The hollow carry bar of a pool robot needs an end piece that an arm can be bolted to and taken off again. Forty thousand a year.

The bar is ASA. Its bore is 60.8 mm at the mouth and narrows by 0.52° a side. A foam float begins 12 mm in. Taking the bar's end face and axis as datum, the arm lies flat on that face. It brings two hollow pegs, 6 mm across and 5 long, at 19 mm to either side of the axis, and a 4.2 mm thread-forming screw on the axis that reaches 11 mm in.

Lifting the robot full of water can put 200 N across this joint. The space before the foam must flood and drain through the pegs' 3 mm bores. The piece stays in the bar for good.

Since it never comes out, the plug is cemented in, and ASA is the natural choice because the bar is ASA. The joint is lightly loaded: 200 N over π × 60.6 × 12 mm is about 0.1 MPa.

It is a moulded cup, 60.6 mm across for a thin film of cement, and 12 long, so it ends where the foam begins. The floor is 2.5 thick, with two 6.2 mm holes for the pegs. They go right through, so the pegs' bores flood the pockets behind them.

A central boss of 8.4 mm at its tip runs the full depth and gives the screw all its 11 mm of thread. Four ribs of 1.6 mm tie the boss to the skirt. They stand at 45° to the line of the pegs and so miss the holes. They part the cup into four pockets, of which only two have a peg: if the ribs ran right up to the foam, the other two, about 5 cm³ each, would be shut and neither flood nor drain. So the ribs end 3 mm short of the foam, 9 mm from the end face, and water and air pass over them; boss and skirt keep their 12 mm. The inside corners between them are rounded.

A flat on the rim, 0.7 deep, keeps the gate's scar clear of the bore.

The part in CadQuery (millimetres):

```python
"""Bar plug. Cemented into the bar's end. It takes an arm's pegs and screw, so that the arm comes off by itself"""

import math

import cadquery as cq

WALL = 2.5
FINE_DRAFT = 0.6
BORE_DRAFT = 0.55
LARGE_PILOT = 3.3
LARGE_BOSS = 9
GATE_WELL = 0.7
ROOT_R = 1.2  # in the inside corners of loaded mouldings
RIB = 1.6
THIN = 2
BAR_D = 66
BAR_WALL = 2.6
SPIGOT_L = 12
RIB_GAP = 3  # between the ribs and the foam, so that the pockets without a peg flood and drain too
BAR_PEG_D, BAR_PEGS = 6, [(0, -19), (0, 19)]  # hollow, so that the bar's plugs flood
MIDDLE = [(0, 0)]


def at_z(z):
    return cq.Workplane("XY", origin=(0, 0, z))


def flatted(d, flat):
    """A round with one flat, that far from its axis."""
    y = math.sqrt((d / 2) ** 2 - flat**2)
    return cq.Workplane("XY").moveTo(flat, y).threePointArc((-d / 2, 0), (flat, -y)).close()


def sector(d, hub):
    """What a hub and two of its four ribs leave free in a bore, with rounded corners."""

    def corner(r, side):
        angle = math.radians(45) - math.asin(RIB / 2 / r)
        return r * math.cos(angle), side * r * math.sin(angle)

    inner, outer = hub / 2, d / 2
    return (
        cq.Sketch()
        .segment(corner(inner, -1), corner(outer, -1))
        .arc(corner(outer, -1), (outer, 0), corner(outer, 1))
        .segment(corner(outer, 1), corner(inner, 1))
        .arc(corner(inner, 1), (inner, 0), corner(inner, -1))
        .assemble()
        .vertices()
        .fillet(ROOT_R + 0.5)
        .reset()
    )


d = BAR_D - 2 * BAR_WALL - 0.2
plug = flatted(d, d / 2 - GATE_WELL).extrude(-SPIGOT_L, taper=FINE_DRAFT)

# drafted pockets, with all their inside corners rounded
pocket = (
    at_z(-SPIGOT_L)
    .placeSketch(sector(d - 2 * THIN - 0.2, LARGE_BOSS - 0.4))
    .extrude(SPIGOT_L - WALL, taper=FINE_DRAFT)
    .faces(">Z")
    .edges()
    .fillet(ROOT_R)
)
for angle in (0, 90, 180, 270):
    plug = plug.cut(pocket.rotate((0, 0, 0), (0, 0, 1), angle))

# cuts the ribs back
hub = at_z(-SPIGOT_L).circle((LARGE_BOSS - 0.6) / 2).extrude(RIB_GAP, taper=-FINE_DRAFT)
gap = at_z(-SPIGOT_L).circle((d - 2 * THIN) / 2).extrude(RIB_GAP, taper=FINE_DRAFT).cut(hub)
plug = plug.cut(gap)

pegs = at_z(0).pushPoints(BAR_PEGS).circle((BAR_PEG_D + 0.2) / 2).extrude(-WALL)
pilot = at_z(0).pushPoints(MIDDLE).circle((LARGE_PILOT + 0.1) / 2).extrude(-SPIGOT_L, taper=BORE_DRAFT)

result = plug.cut(pegs).cut(pilot)
```
